A two-pole breaker has its mechanism over one pole only. This bar turns both contact carriers together and insulates them from each other at 400 V. Positions along it are from the middle wall between the poles.

- Carriers: steel U's at ±15.5 mm, with legs 1.2 mm thick and 7.1 mm apart inside. They must never slip on the bar.
- Bearings: a steel cheek from 27.3 to 28.6 mm on the mechanism's side, and another from 2.4 to 3.7 mm. The bar is slid into the second sideways. Both are cut to suit.
- Middle wall: 3 mm thick, with a notch 10 mm wide at the bar.
- Room ends at ±29.5 mm.
- Between the legs, each arm's tail stops against the bar 3 mm from the axis, on the panel side. Links pass in front, at 45° toward the supply end, 5.2 mm from the axis at their nearest.
- Turns 32°. Each contact loads it with about 530 N·mm, and with a blow at each opening.
- Arc heat nearby.

Insulation, arc heat and a firm grip on two steel parts point to a thermoset moulded around them. The bar is compression moulded in BMC through both carriers.

- In each leg the bar is an 8 mm square with rounded corners. A square turns the carrier by its shape, not by adhesion, and the thicker bar on both sides locks it lengthwise.
- The main body is 11 mm across and runs in the inner cheek. At the middle wall it necks to 9.5 mm, which clears the notch. There the second pole's 530 N·mm gives 16 × 530 / (π × 9.5³) = 3 MPa, which leaves strength for the blows.
- Between the legs, two shallow crowned flats give the arm's tail its stop and the links their room.
- Toward each end a 5 mm cone leads down to a 6 mm journal, so there is no sharp step to crack. The bar is 57.9 mm long.

The part in CadQuery (millimetres):

```python
"""Crossbar. Along x; each carrier is moulded in between two shoulders. Between its legs the bar has flats for the arm's tail and the links.
y points away from the panel, and z away from the supply end."""

from math import cos, radians, sin
import cadquery as cq

POLE = 15.5
ROOM_IN = 1.3
T = 1.2  # strip of the carriers and the steel cheeks
FRAME_IN = 11.85
CARRIER_IN = 3.55
FRAME_OUT, CARRIER_OUT = FRAME_IN + T, CARRIER_IN + T
SQUARE, SHOULDER, NECK, JOURNAL, TAPER = 8, 11, 9.5, 6, 5
FLAT_R, LINK_FLAT = 11, (4.5, 45)  # crown of the crossbar's flats; offset and lean of the one that clears the links
WIPE = -7.2
BOTH = (1, -1)
CORNERS = [(i, j) for i in BOTH for j in BOTH]


def disc(centre, d):
    """A round slab as long as the room between a carrier's strips, centred on x = 0."""
    return cq.Workplane("YZ", origin=(-CARRIER_IN, 0, 0)).moveTo(*centre).circle(d / 2).extrude(2 * CARRIER_IN)


tail = ((FLAT_R - JOURNAL / 2) / cos(radians(WIPE)), 0)
reach, lean = FLAT_R - LINK_FLAT[0], radians(LINK_FLAT[1])
links = (-reach * sin(lean), reach * cos(lean))
waist = disc((0, 0), SHOULDER).intersect(disc(tail, 2 * FLAT_R)).intersect(disc(links, 2 * FLAT_R))
square = (
    cq.Workplane("YZ", origin=(-T / 2, 0, 0))
    .rect(SQUARE, SQUARE)
    .extrude(T)
    .edges("|X")
    .fillet(1)
)

# turned profile from the neck to the chamfered end, as (x, radius)
end = POLE + FRAME_OUT + 0.4
half = [
    (ROOM_IN + 0.5, NECK / 2),
    (ROOM_IN + 0.5, SHOULDER / 2),
    (POLE - CARRIER_OUT, SHOULDER / 2),
    (POLE - CARRIER_OUT, JOURNAL / 2),
    (POLE + CARRIER_OUT, JOURNAL / 2),
    (POLE + CARRIER_OUT, SHOULDER / 2),
    (POLE + CARRIER_OUT + TAPER, JOURNAL / 2),
    (end - 0.4, JOURNAL / 2),
    (end, JOURNAL / 2 - 0.4),
    (end, 0),
]
bar = (
    cq.Workplane("XY")
    .polyline([(-x, r) for x, r in reversed(half)] + half)
    .close()
    .revolve(360, (0, 0, 0), (1, 0, 0))
)
for i, j in CORNERS:
    bar = bar.union(square.translate((i * POLE + j * (CARRIER_IN + T / 2), 0, 0)))
for i in BOTH:
    bar = bar.union(waist.translate((i * POLE, 0, 0)))

result = bar
```
